Three of these gears link a fixed 48-tooth sun and an 84-tooth ring gear in a greased bicycle hub, so that their carrier turns at 0.5 to 0.55 of the ring's speed. Both mates are module 0.7, 20 degrees, cut for centres 22.2 mm from the axis; measured from the carrier's lower cheek, the sun's teeth span 0.2 to 5.6 mm and the ring's 5.8 to 9.2, and the upper cheek is at 9.4. The gear turns on a 4.97 mm pin, with peak tooth loads of 920 N from the sun and 580 N from the ring. Yearly need: 600,000.

A plain 18-tooth planet would give 1 / (1 + 48/84) = 0.636, too fast. Two steps solve it: 14 teeth on the sun and 22 on the ring give 0.527. Both pairs have the same standard centre distance, 62 x 0.7 / 2 = 21.7 mm, and profile shift opens it to 22.2. The shift of 0.5 also keeps the 14 teeth from being undercut.

The steps are 5.6 and 3.6 mm wide, which leaves 0.2 mm between the cheeks. A hob could not run out beside the larger step, so at 600,000 a year I mould the gear from 16MnCr5 powder, harden it and hone the bore to 5 mm, for 0.03 mm of play.

One tooth of each step lies in line, with a small mark beside it. Since 48 and 84 divide by three, all three planets go in the same way round.

CAD program (FreeCAD, mm):

```python
"""Lower planet."""

import math
import FreeCAD as App
import Part
from FreeCAD import Vector

# teeth, shift, addendum, depth
step_14 = (14, 0.5, 0.95, 0.9)
step_22 = (22, 0.3, 0.9, 0.9)  # meshes with the hub's ring of 84 teeth
module, pressure_angle, backlash = 0.7, 20, 0.07  # the backlash comes off each gear
edge = 0.3
pin_d = 5
lower_steps = [(step_14, 5.6), (step_22, 3.6)]
mark_d, mark_depth = 0.8, 0.3  # timing mark under the largest step


def polar(r, angle):
    return Vector(r * math.cos(math.radians(angle)), r * math.sin(math.radians(angle)), 0)


def tip_d(gear):
    teeth, shift, addendum, depth = gear
    return module * (teeth + 2 * shift + 2 * addendum)


def spline(points):
    curve = Part.BSplineCurve()
    curve.interpolate(points)
    return curve.toShape()


def tangent_arc(previous, end):
    """Arc that leaves the end of the previous edge along its tangent."""
    start = previous.valueAt(previous.LastParameter)
    tangent = previous.tangentAt(previous.LastParameter)
    chord = end - start
    length = chord.Length
    along = chord * (1 / length)
    middle = start + (tangent + along) * (length / 2 / (1 + tangent.dot(along)))
    return Part.Arc(start, middle, end).toShape()


def gear_face(gear):
    """Involute teeth, one on +x, whose fully round roots are tangent to the flanks."""
    teeth, shift, addendum, depth = gear
    alpha, tip = math.radians(pressure_angle), tip_d(gear) / 2
    base = module * teeth / 2 * math.cos(alpha)
    foot = max(module * (teeth / 2 + shift - depth), base + 0.02)
    half = (math.pi / 2 + 2 * shift * math.tan(alpha) - backlash / module) / teeth + math.tan(alpha) - alpha
    first, last = (math.tan(math.acos(base / r)) for r in (foot, tip))
    rolls = [first + (last - first) * k / 6 for k in range(7)]
    flank = [(base * math.hypot(1, roll), math.degrees(half - roll + math.atan(roll))) for roll in rolls]
    foot_angle, tip_angle = flank[0][1], flank[-1][1]
    pitch = 360 / teeth

    edges = []
    for k in range(teeth):
        crest = k * pitch
        rising = spline([polar(r, crest - a) for r, a in flank])
        top = Part.Arc(polar(tip, crest - tip_angle), polar(tip, crest), polar(tip, crest + tip_angle)).toShape()
        falling = spline([polar(r, crest + a) for r, a in flank[::-1]])
        root = tangent_arc(falling, polar(foot, crest + pitch - foot_angle))
        edges += [rising, top, falling, root]
    return Part.Face(Part.Wire(edges))


steps = []
z = 0
for gear, width in lower_steps:
    steps.append(gear_face(gear).extrude(Vector(0, 0, width)).translated(Vector(0, 0, z)))
    z += width
part = steps[0].multiFuse(steps[1:])

mark = Part.makeCylinder(mark_d / 2, mark_depth, Vector(tip_d(gear) / 2 - 2.5 * module, 0, z - width))
pin_hole = Part.makeCylinder(pin_d / 2, z)
chamfer = Part.makeCone(pin_d / 2 + edge, pin_d / 2, edge)

result = part.cut(mark).cut(pin_hole).cut(chamfer)
Part.show(result)
```
